This panel closes the rear bay of a drone's hub and holds the two battery plugs, which the crew pushes in and pulls out by hand at every flight. It drops into a frame recess 1.5 mm deep, a six-sided pocket with corners at (±39.3, 0) and (±24.8, ±17.15) mm from its centre, rounded to 2 mm. Four 2.2 mm tapping screws enter the frame at (±22, ±13.5). The plug bodies are 21 x 10 mm, centred 5.6 mm above and below the middle; their flanges bear on the inside and have M2.5 threads at x = ±14. A status lamp and a service socket, each for an upright 7 x 13 mm oval hole, sit at x = ±26. The panel works outdoors from -20 to 45 °C, and 300 are needed a year.

Plugging and unplugging load this panel on every flight, and its openings leave only narrow strips, so I make it of aluminium 6061-T6. Sheet of 1.5 mm fills the recess flush. Everything is a through-cut, so it is laser-cut in one go and then anodised.

The outline is 0.15 mm smaller than the recess all round. The two plug bodies lie only 1.2 mm apart, too little for a useful bar between them, so they share one opening of 21.4 x 21.6 mm. When a pack is unplugged, the flanges pull against the panel's inside. When one is pushed in, the two screws of its plug hold, through 2.7 mm holes. The metal between those holes and the opening is 1.95 mm wide, the narrowest place. The frame screws have 2.4 mm holes. The lamp and socket get their 7 x 13 mm ovals.

The model, in build123d:

```python
"""Plug cover."""

import math
from build123d import *

def sin(angle):
    return math.sin(math.radians(angle))


def cos(angle):
    return math.cos(math.radians(angle))


def polar(radius, angle):
    return radius * cos(angle), radius * sin(angle)


def four(x, y):
    return [(x, y), (-x, y), (-x, -y), (x, -y)]


def heading(a, b):
    return math.degrees(math.atan2(b[1] - a[1], b[0] - a[0]))


CLEAR = {2: 2.2, 2.5: 2.7, 3: 3.2}  # ISO 273 fine
FRAME_RIB = 2.5
FRAME_CROSS = 41
COVER_T = 1.5
COVER_H = 34
COVER_SCREWS = four(22, 13.5)
GROMMET_X = 26
GROMMET_HOLE = (7, 13)
PLUG_Z, PLUG_BODY, PLUG_SCREW_X = (-5.6, 5.6), (21, 10), 14  # EC5 panel plugs
HIGH = (Align.CENTER, Align.CENTER, Align.MAX)


def belt(*circles):
    """The face inside a band led anticlockwise round circles (x, y, r); a negative r is a hollow."""
    ways = [heading(a, b) - math.degrees(math.acos((a[2] - b[2]) / math.dist(a[:2], b[:2]))) for a, b in zip(circles, circles[1:] + circles[:1])]
    on = lambda circle, way: Vector(*circle[:2]) + Vector(*polar(circle[2], way))
    edges = []
    for i, circle in enumerate(circles):
        before, after, following = ways[i - 1], ways[i], circles[(i + 1) % len(circles)]
        sweep = (after - before) % 360 if circle[2] > 0 else -((before - after) % 360)
        if circle[2]:
            edges.append(Edge.make_three_point_arc(on(circle, before), on(circle, before + sweep / 2), on(circle, after)))
        edges.append(Edge.make_line(on(circle, after), on(following, after)))
    return Face(Wire(edges))


def rounded(*corners):
    """A polygon of corners (x, y) or (x, y, radius)."""
    if sum(a[0] * b[1] - a[1] * b[0] for a, b in zip(corners, corners[1:] + corners[:1])) < 0:
        corners = corners[::-1]
    circles = []
    for i, (x, y, *radius) in enumerate(corners):
        way = heading(corners[i - 1], (x, y))
        bend = (heading((x, y), corners[(i + 1) % len(corners)]) - way + 180) % 360 - 180
        r = math.copysign(radius[0], bend) if radius else 0
        dx, dy = polar(r / cos(bend / 2), way + bend / 2 + 90)
        circles.append((x + dx, y + dy, r))
    return belt(*circles)


def both_sides(*half):
    """Corners of one half, followed by their mirror image in x."""
    return [*half, *((-x, *rest) for x, *rest in reversed(half) if x)]


def all_round(*quarter):
    """Corners of the first quadrant, mirrored into the other three."""
    top = both_sides(*quarter)
    return [*top, *((x, -y, *rest) for x, y, *rest in reversed(top) if y)]


def level(z, down=False):
    """A plane across the piece whose holes run down from z, or up from it."""
    return Plane((0, 0, z), (1, 0, 0), (0, 0, -1 if down else 1))


def holes(plane, points, d, depth, mouth=0):
    with Locations(plane), Locations(*points):
        Cylinder(d / 2, depth, align=HIGH, mode=Mode.SUBTRACT)
        if mouth:
            Cone(d / 2, mouth / 2, (mouth - d) / 2, align=HIGH, mode=Mode.SUBTRACT)


def cover_outline(less):
    """The panel's six-sided outline, made smaller all round by less."""
    tip, h = FRAME_CROSS - FRAME_RIB * 0.75 - less * math.sqrt(2), COVER_H / 2 - less
    return rounded(*all_round((tip, 0, 2), (tip - h * 0.85, h, 2)))


def make_bay_cover():
    with BuildPart() as cover:
        with BuildSketch():
            add(cover_outline(0))
            with Locations((GROMMET_X, 0), (-GROMMET_X, 0)):
                SlotOverall(GROMMET_HOLE[1], GROMMET_HOLE[0], 90, mode=Mode.SUBTRACT)
        extrude(amount=COVER_T)
        holes(level(COVER_T), COVER_SCREWS, 2.4, COVER_T)
    return cover.part


with BuildPart() as cover:
    add(make_bay_cover())
    with BuildSketch():
        RectangleRounded(PLUG_BODY[0] + 0.4, PLUG_BODY[1] + 2 * PLUG_Z[1] + 0.4, 2)
    extrude(amount=COVER_T, mode=Mode.SUBTRACT)
    holes(level(COVER_T), four(PLUG_SCREW_X, PLUG_Z[1]), CLEAR[2.5], COVER_T)

result = cover.part
```
